Front wall of a wide linen drawer. A separate show front is screwed to it from inside and must be adjustable by 2 mm in every direction.

Datum: middle of the drawer's underside (mm).
- The well is 822 wide, and a runner takes 13 on each side.
- The next drawer's underside is 200 above the datum.
- The side walls are 14 thick and as high as this one; the corner joint is free, but must hold when the drawer is pulled or slammed.
- Bottom: a 6 thick sheet, upper face at 16, entering this wall by 5.5.
- The show front has pilots at ±288, heights 58 and 122, for 4 mm screws with 14 mm washer heads.
- Linen may be stacked 120 high.
- Contents weigh 10 kg.
- Quantity: 300 a year, used indoors.

The well less two runners sets the length at 796 mm. A height of 168 leaves 152 above the bottom sheet, more than the linen needs, and 32 under the next drawer.

The wall is 14 mm maple, a hard, close-grained wood that holds a crisp joint. Each end has seven half-blind dovetail sockets, 24 mm apart and 7.6 deep, cut from the inner face with a 14 mm cutter. They lock against a pull on the front and leave 6.4 mm of wood ahead of them. Their inner ends are round, as the cutter leaves them.

The groove for the bottom is 6 deep and 6.4 wide, starting 10 mm up. It runs out into the lowest socket, so the side's tail closes it and no notch shows at the end. The screw holes are 8 mm for 4 mm screws, which gives the 2 mm of setting, and the washer heads still cover them. One router does the groove, holes and sockets.

The part in FreeCAD (millimetres):

```python
"""Lower box front, lying flat: x from the drawer's middle, y up from its underside, inner face at z = 0."""

import math

import FreeCAD as App
import Part
from FreeCAD import Vector

CASE_H = 394
HEIGHT = 860
BOARD = 18
MID_Z = HEIGHT - CASE_H / 2
PARTITION_X = 420
WELL_X = PARTITION_X - BOARD / 2             # half the room for the drawers
GROOVE_PLAY = 0.4
FRONT_SCREW_X, FRONT_SCREW_ZS = 288, {"Lower": (558, 622), "Upper": (742, 782)}
FRONT_SCREW = (4, 30)
RUNNER_T = 13
RUNNER_RISE = 63
RUNNER_PITCH = 200
RUNNER_Z = {"Lower": MID_Z - RUNNER_PITCH / 2, "Upper": MID_Z + RUNNER_PITCH / 2}
BOX_W = 2 * (WELL_X - RUNNER_T)
BOX_H = {"Lower": 168, "Upper": 120}
WALL = 14
BASE_T, BASE_RISE, BASE_GROOVE = 6, 10, 6
TAIL_W, TAIL_L, TAIL_SLOPE, TAIL_PITCH = 14, 7.6, 14, 24
TAIL_T = WALL - TAIL_W / 2
SETTING = 2                                  # the show front's adjustment, each way
BOTH = (-1, 1)


def front_screws(level, zero_z):
    return [(k * FRONT_SCREW_X, z - zero_z) for k in BOTH for z in FRONT_SCREW_ZS[level]]


def box_front_holes(body, level):
    """Oversize, so that the front is set to its gaps before the washer heads clamp it."""
    radius = FRONT_SCREW[0] / 2 + SETTING
    holes = [
        Part.makeCylinder(radius, WALL, Vector(x, y, -WALL))
        for x, y in front_screws(level, RUNNER_Z[level] - RUNNER_RISE)
    ]
    return body.cut(holes)


def make_tail():
    """One tail with round ends, centred on x = y = 0, narrowing towards z = 0."""
    wide = TAIL_W / 2
    narrow = wide - TAIL_L * math.tan(math.radians(TAIL_SLOPE))
    profile = Part.makePolygon([
        Vector(-TAIL_T, -wide, -TAIL_L),
        Vector(-TAIL_T, wide, -TAIL_L),
        Vector(-TAIL_T, narrow, 0),
        Vector(-TAIL_T, -narrow, 0),
        Vector(-TAIL_T, -wide, -TAIL_L),
    ])
    middle = Part.Face(profile).extrude(Vector(2 * TAIL_T, 0, 0))
    half_cone = Part.makeCone(wide, narrow, TAIL_L, Vector(0, 0, -TAIL_L), Vector(0, 0, 1), 180)
    ends = [
        half_cone.rotated(Vector(0, 0, 0), Vector(0, 0, 1), -k * 90).translated(Vector(k * TAIL_T, 0, 0))
        for k in BOTH
    ]
    return middle.multiFuse(ends).removeSplitter()


level = "Lower"

tail = make_tail()
count = BOX_H[level] // TAIL_PITCH
tails = [
    tail.translated(Vector(k * BOX_W / 2, BOX_H[level] / 2 + (i - (count - 1) / 2) * TAIL_PITCH, 0))
    for k in BOTH
    for i in range(count)
]
groove = Part.makeBox(
    BOX_W, BASE_T + GROOVE_PLAY, BASE_GROOVE, Vector(-BOX_W / 2, BASE_RISE, -BASE_GROOVE)
)

part = Part.makeBox(BOX_W, BOX_H[level], WALL, Vector(-BOX_W / 2, 0, -WALL))
part = part.cut(tails).cut(groove)

result = box_front_holes(part, level).removeSplitter()
Part.show(result)
```
